At the rear of a hollow motor rotor that turns at up to 5,400 rpm, one part must hold the inner ring of a 15 x 24 x 5 mm ball bearing (17.9 mm outside; the outer ring begins at 18.3 mm) and carry a magnetic code disc of 17 mm bore and 1.5 mm thickness, its underside 2.2 mm from the bearing's face. The shaft offers an M15 x 0.5 thread that ends 3.7 mm beyond the bearing, a fixed 21.5 mm bore surrounds the part, and a circuit board lies 1.3 mm over the disc. It has to come off past a 14 mm ring magnet that stays on a tube inside the shaft; we need 460 a year.

Clamping the bearing and carrying the disc can be one nut, turned from brass, which is non-magnetic and leaves the disc's field alone. Its 19.5 mm flange clears the surrounding bore by 1 mm all round. A 1 mm chamfer cuts the bearing face down to 17.5 mm, so it presses on the inner ring and never touches the outer one.

The flange is 2.2 mm thick, which sets the disc's height. Above it a 16.94 mm spigot centres the disc and leaves a thin gap for adhesive. The spigot is as high as the disc is thick, so nothing stands up toward the board.

No hexagon fits here, so I mill a slot 3.5 mm wide and 1.2 mm deep across the end for a tube spanner, and tighten to 0.4 N m. A drop of medium threadlocker on the thread keeps the nut from creeping as the rotor reverses; if it turned, the disc would give the motor a false angle. The thread's bore of 14.46 mm lets the nut lift off over the 14 mm magnet.

The part in CadQuery (millimetres):

```python
"""Disc nut. Clamps the rear bearing's inner ring, and carries the bonded code disc. With the joint's output held, and so the rotor through its gear, a tube spanner in its slots sets it to 0.4 N m.
Its thread's bore is 14.46, so it lifts off over the ring magnet."""

import cadquery as cq

BOND = 0.06
CODE_DISC = (17, 29.5, 1.5)
DISC_THREAD = 15
DISC_NUT_L = 3.7
PEG_SLOT = (3.5, 1.2)
BEARING_LIP = 21.5

flange, spigot, face, (wide, deep) = BEARING_LIP - 2, CODE_DISC[0] - BOND, DISC_NUT_L - CODE_DISC[2], PEG_SLOT

result = (
    cq.Workplane("XY")
    .circle(flange / 2)
    .extrude(face)
    .faces("<Z")
    .edges()
    .chamfer(1)
    .faces(">Z")
    .workplane()
    .circle(spigot / 2)
    .extrude(DISC_NUT_L - face)
    .faces(">Z")
    .edges()
    .chamfer(0.2)
    .faces(">Z")
    .workplane()
    .hole(DISC_THREAD)
    .faces(">Z")
    .workplane()
    .rect(2 * flange, wide)
    .cutBlind(-deep)
)
```
